- Carries a front mudguard that turns and hops with its wheel. Three share each guard, so 720 are needed a year.
- The guard: 2 mm aluminium, rolled to an outside radius of 322 mm, 186 mm wide, about 0.8 kg. Measured from its inner edge, it has 6 mm screws at 35 and 151 mm. A bead on its outer face begins at 178 mm.
- The support: a steel tube of 20 or 14 mm, to be welded on, with its centre 16 mm inboard of the guard's inner edge and its contact level with the guard's outer face.
- Loads: shocks of 20 g, about 50 N a strap at the guard's middle. The wheel hops at about 15 Hz, and the guard must not ring near that.
- Stones, mud and brush strike it.

This is a short cantilever: the guard's middle hangs 109 mm from the tube. Stiffness matters more than strength. A flat strip of 28 x 6 mm gives 245 N/mm there. With its share of the guard and its own weight, 0.24 kg beyond the tube, that makes about 110 Hz, seven times the wheel's hop, so the strap leaves most of the flexing to the tubes. At 3 mm it would be eight times softer. A shock of 20 g bends it to only about 57 MPa: 32 from the guard and 25 from its own weight.

It lies across the guard on the outside, where the guard is straight. Over 28 mm of width the guard's curve falls away by only 0.3 mm, so the strap stays flat and needs no forming: it is laser-cut from S355 and welded to its tube.

The width leaves 4 mm beside a 20 mm tube for the fillet. The strap is 193 mm long and stops 15 mm short of the bead. Two 6.6 mm holes take the screws.

CAD program (CadQuery, mm):

```python
"""Mudguard strap. Lies across the mudguard's outer face.

x is the distance from the wheel's axis, and z runs outward along that axis; the guard's inner edge lies at z = -26.
"""

import cadquery as cq

TYRE_IN = -23
GUARD_R = 320
GUARD_T = 2
STAY_T = 6
STAY_W = 28
STAY_SCREWS = (9, 125)
STAY_D = 20
STAY_GAP = 9

STAY_TOP, STAY_Z = GUARD_R + GUARD_T + STAY_T, TYRE_IN - STAY_GAP - STAY_D / 2
z0, z1 = STAY_Z - STAY_W / 2, STAY_SCREWS[1] + 12

result = (
    cq.Workplane("YZ", origin=(STAY_TOP, 0, 0))
    .center(0, (z0 + z1) / 2)
    .rect(STAY_W, z1 - z0)
    .extrude(-STAY_T)
    .edges("|X")
    .fillet(4)
    .faces(">X")
    .workplane(origin=(STAY_TOP, 0, 0))
    .pushPoints([(0, z) for z in STAY_SCREWS])
    .hole(6.6)
)
```
